At the front end of a level lamp tube on a mower, 51 mm outside with a 1.5 mm wall, this piece closes the tube and holds a headlight. The light has a head 38 mm across and 11 mm thick, with a lens 2 mm proud of that, and a threaded stem M20 × 1.5, 18 mm long, on the tube's axis; its lead runs back inside the tube. People haul the machine by the tube with up to 400 N, rain and grit reach every face, the tube is stainless steel, and the yearly need is 1,000.

The tube is stainless, so the bezel is 304 too: it can be welded on, and polished it needs no paint. It is round, so it is turned from a slug.

A spigot of 47.6, 6 long, enters the tube's 48 bore and centres the piece for welding. The body is 52 across, half a millimetre proud of the tube all round, and 16 long.

A cup of 42, 12 deep, shelters the headlight with 2 mm of air round its head. The head sits 1 mm below the rim and only the lens stands 1 mm out. Behind the cup, 10 mm of metal carry the M20 × 1.5 thread, so the lamp screws straight in, and the last 8 mm of its stem reach into the tube with the lead.

The rim's wall is 5 mm thick and has six milled notches, 6 wide and 8 deep. The outer edges at both ends have chamfers of 1 mm.

The part in build123d (millimetres):

```python
"""Lamp bezel, drawn upright: the tube's end face lies at z = 0, and z points forward, out of the tube."""

from build123d import *

LEAD_IN = 0.5  # half the chamfer on the rim's outer edge and on the spigot's end
LAMP_THREAD = 20
BEZEL_D, BEZEL_L, BEZEL_SPIGOT, BEZEL_SPIGOT_L, BEZEL_CUP, BEZEL_CUP_L = 52, 16, 47.6, 6, 42, 12
BEZEL_NOTCH_W, BEZEL_NOTCH_L, BEZEL_NOTCHES = 6, 8, 6
BASE = (Align.CENTER, Align.CENTER, Align.MIN)
TOP = (Align.CENTER, Align.CENTER, Align.MAX)


def mouths(part, d):
    """The round edges of that diameter on a turned piece's two end faces."""
    ends = part.edges().group_by(Axis.Z)
    return [edge for edge in (ends[0] + ends[-1]).filter_by(GeomType.CIRCLE) if abs(2 * edge.radius - d) < 0.005]


with BuildPart() as bezel:
    Cylinder(BEZEL_D / 2, BEZEL_L, align=BASE)
    Cylinder(BEZEL_SPIGOT / 2, BEZEL_SPIGOT_L, align=TOP)
    chamfer(mouths(bezel, BEZEL_D) + mouths(bezel, BEZEL_SPIGOT), 2 * LEAD_IN)
    with Locations((0, 0, BEZEL_L)):
        CounterBoreHole(LAMP_THREAD / 2, BEZEL_CUP / 2, BEZEL_CUP_L)
        with PolarLocations(BEZEL_D / 2, BEZEL_NOTCHES):
            Box(BEZEL_D / 2, BEZEL_NOTCH_W, BEZEL_NOTCH_L, align=TOP, mode=Mode.SUBTRACT)

result = bezel.part
```
